Design the upright magazine for a sorting station. It stores at least ten blocks, 30 x 30 x 20 mm high, dropped in flat by hand from above.

Datum: the deck under the magazine's middle, x towards the conveyor, y rear. The lowest block lies on a separate floor piece, top at z = 128. That piece is put in through the exit and rests a 2 mm lip on the exit's lower edge. A pusher 23 mm wide and 19 mm high, centred at z = 138, enters from -x and sends the block out at +x. Foot and floor pieces are 30.6 mm square and have M3 threads in their rear faces at x = ±9.5, at z = 10 and z = 118. A sensor with an M5 x 0.5 barrel looks in from the rear at x = -6, z = 138.

The belt begins at x = 19.3. The top may reach z = 480. A jam loads the exit with 121 N. Fifty a year.

A stock square tube already is a magazine. At 35 mm with 2 mm walls its bore is 31 mm, so a block has 0.5 mm a side, and its face stays 1.8 mm short of the belt. Sawn to 402 mm, it has 274 mm above the floor, enough for thirteen blocks.

The exit window is as wide as the bore and 25 mm high from z = 126, so the floor's lip rests on its sill. Its top edge at 151 still holds back the second block, which starts at 148. The pusher's window, in the -x wall, is 24.5 x 21.5 mm, 0.75 mm wider than the pusher on each side.

The mouth flares 1 mm a side over 5 mm, to help a block go in flat: at the top it has 1.5 mm a side. That leaves a rim of 1 mm, whose edges are rounded to 0.4 mm. A flare of 1.7 mm would leave a rim of only 0.3 mm, which can be dented, and can cut the hands that load it.

A jam at the exit's top edge gives 17 N m at the lower screws, under 7 MPa in the 6063-T6 section. Windows and flare are milled, and the rim is rounded with a file; four M3 clearance holes and the sensor's thread are made in a jig, all from the rear. It is then powder coated, with the sensor's thread plugged.

The model, in CadQuery:

```python
"""Magazine tube."""

import cadquery as cq

CLEAR = {3: 3.4, 4: 4.5, 5: 5.5}
WORK_H = 20
AXIS_H = 138
FEED_PUSHER_W, FEED_PUSHER_H = 23, WORK_H - 1
MAGAZINE = 35
MAGAZINE_WALL = 2
MAGAZINE_R = 2
MAGAZINE_H = 402
MAGAZINE_BORE = MAGAZINE - 2 * MAGAZINE_WALL
EXIT_H, EXIT_SILL, WINDOW_R = 25, 126, 2
ENTRY_W, ENTRY_H, ENTRY_SILL = FEED_PUSHER_W + 1.5, FEED_PUSHER_H + 2.5, AXIS_H - FEED_PUSHER_H / 2 - 0.75
MOUTH_LEAD_IN, MOUTH_DEPTH, MOUTH_R = 1, 5, 1.5
RIM_R = 0.4  # hands load the magazine over its rim
BLOCK_SCREWS = 19
BLOCK_SCREW_H = 10
MAGAZINE_FLOOR_H = 20
FLOOR_TOP = AXIS_H - FEED_PUSHER_H / 2 - 0.5
PROBE_D = 5
PROBE_X = -6


def pair(span):
    return (-span / 2, span / 2)


def rounded_square(side, r):
    return cq.Sketch().rect(side, side).vertices().fillet(r)


def window(w, h, sill, length):
    """A rounded window's cutter, from the middle of the tube out along x."""
    return (
        cq.Workplane("YZ")
        .center(0, sill + h / 2)
        .rect(w, h)
        .extrude(length)
        .edges("|X")
        .fillet(WINDOW_R)
    )


BLOCK_LEVELS = (0, FLOOR_TOP - MAGAZINE_FLOOR_H)
TUBE_HOLES = [(x, z + BLOCK_SCREW_H) for z in BLOCK_LEVELS for x in pair(BLOCK_SCREWS)]
PROBE_THREAD = (PROBE_X, FLOOR_TOP + WORK_H / 2)

mouth = (
    cq.Workplane("XY", origin=(0, 0, MAGAZINE_H - MOUTH_DEPTH))
    .placeSketch(
        rounded_square(MAGAZINE_BORE, MOUTH_R),
        rounded_square(MAGAZINE_BORE + 2 * MOUTH_LEAD_IN, MOUTH_R).moved(cq.Location((0, 0, MOUTH_DEPTH))),
    )
    .loft()
)

back = cq.Workplane("XZ", origin=(0, MAGAZINE / 2, 0))
screw_holes = back.pushPoints(TUBE_HOLES).circle(CLEAR[3] / 2).extrude(2 * MAGAZINE_WALL)
probe_hole = back.pushPoints([PROBE_THREAD]).circle(PROBE_D / 2).extrude(2 * MAGAZINE_WALL)

tube = (
    cq.Workplane("XY")
    .rect(MAGAZINE, MAGAZINE)
    .extrude(MAGAZINE_H)
    .edges("|Z")
    .fillet(MAGAZINE_R)
    .cut(cq.Workplane("XY").rect(MAGAZINE_BORE, MAGAZINE_BORE).extrude(MAGAZINE_H))
    .cut(window(MAGAZINE_BORE, EXIT_H, EXIT_SILL, MAGAZINE))
    .cut(window(ENTRY_W, ENTRY_H, ENTRY_SILL, -MAGAZINE))
    .cut(mouth)
    .faces(">Z")
    .edges()
    .fillet(RIM_R)
    .cut(screw_holes)
    .cut(probe_hole)
)

result = tube
```
